On the horse's side of a riding spur, the strap is held by a stud with a head. Design that stud.

- It sits on a swinging steel hanger, two leaves thick and 3.06 mm in all. The hole is 4.1 mm, opening at 90° to 6 mm at the back.
- The hanger's back lies near the boot, so nothing may stand out there.
- The strap is leather 3 to 5 mm thick. Its slit passes heads up to 23 mm and must close behind the head, free to turn.
- The strap pulls sideways with 100 N, at worst right under the head.
- The horse's flank may rub on it: no sharp edges, no ornament, and at most 10 mm above the hanger.
- It stays on the hanger for good and also holds the two leaves together.

The workshop needs 2,000 a year, in small batches.

Leather up to 5 mm thick sets the neck's length at 5.5 mm. The neck is 7 mm in diameter, so its shoulder bears on the hanger round the 4.1 mm hole.

The stem runs through both leaves and is peened into the 6 mm countersink, then dressed flush. This pulls the leaves together and leaves nothing to press on the boot. The stem is the weakest section: 100 N at the neck's outer end gives 550 N·mm / 6.77 mm³ = 81 MPa, well under the yield of S235. That steel is also soft enough to peen.

A 16 mm head passes the slit easily and still overhangs the neck by 4.5 mm all round. It is 3.4 mm high with a shallow dome, so the top stands 8.9 mm off the hanger. Both rims are rounded by 0.7 mm for the leather and the horse. The round shape is turned from bar.

The model, in CadQuery:

```python
"""Button."""

from math import sqrt
import cadquery as cq

strip_t = 1.52
leaf_gap = 0.02  # the button draws the leaves tight together
stem_hole_d, stem_sink_d = 4.1, 6  # the button's stem is peened and dressed flush in the back leaf
leaves_t = 2 * strip_t + leaf_gap
head_d, head_h, rim_r, dome_r = 16, 3.4, 0.7, 22
neck_d, neck_l = 7, 5.5


def button_shape(across, high):
    """Half of a button's section. The neck's shoulder bears on y = 0; the peened stem fills the hanger's holes and ends flush with its back."""
    r, top, sink = across / 2, neck_l + high, (stem_sink_d - stem_hole_d) / 2
    dome_y = top - dome_r
    return (
        cq.Workplane("XZ")
        .moveTo(0, top)
        .threePointArc((r / 2, dome_y + sqrt(dome_r**2 - (r / 2)**2)), (r, dome_y + sqrt(dome_r**2 - r**2)))
        .lineTo(r, neck_l)
        .lineTo(neck_d / 2, neck_l)
        .lineTo(neck_d / 2, 0)
        .lineTo(stem_hole_d / 2, 0)
        .lineTo(stem_hole_d / 2, sink - leaves_t)
        .lineTo(stem_sink_d / 2, -leaves_t)
        .lineTo(0, -leaves_t)
        .close()
    )


button = button_shape(head_d, head_h).revolve(360, (0, 0, 0), (0, 1, 0))
button = button.faces("%CYLINDER").edges(">Z").fillet(rim_r)  # the dome's edge
button = button.faces("%PLANE").edges(">Z").fillet(rim_r)  # the head's underside, at the rim and at the neck

result = button
```
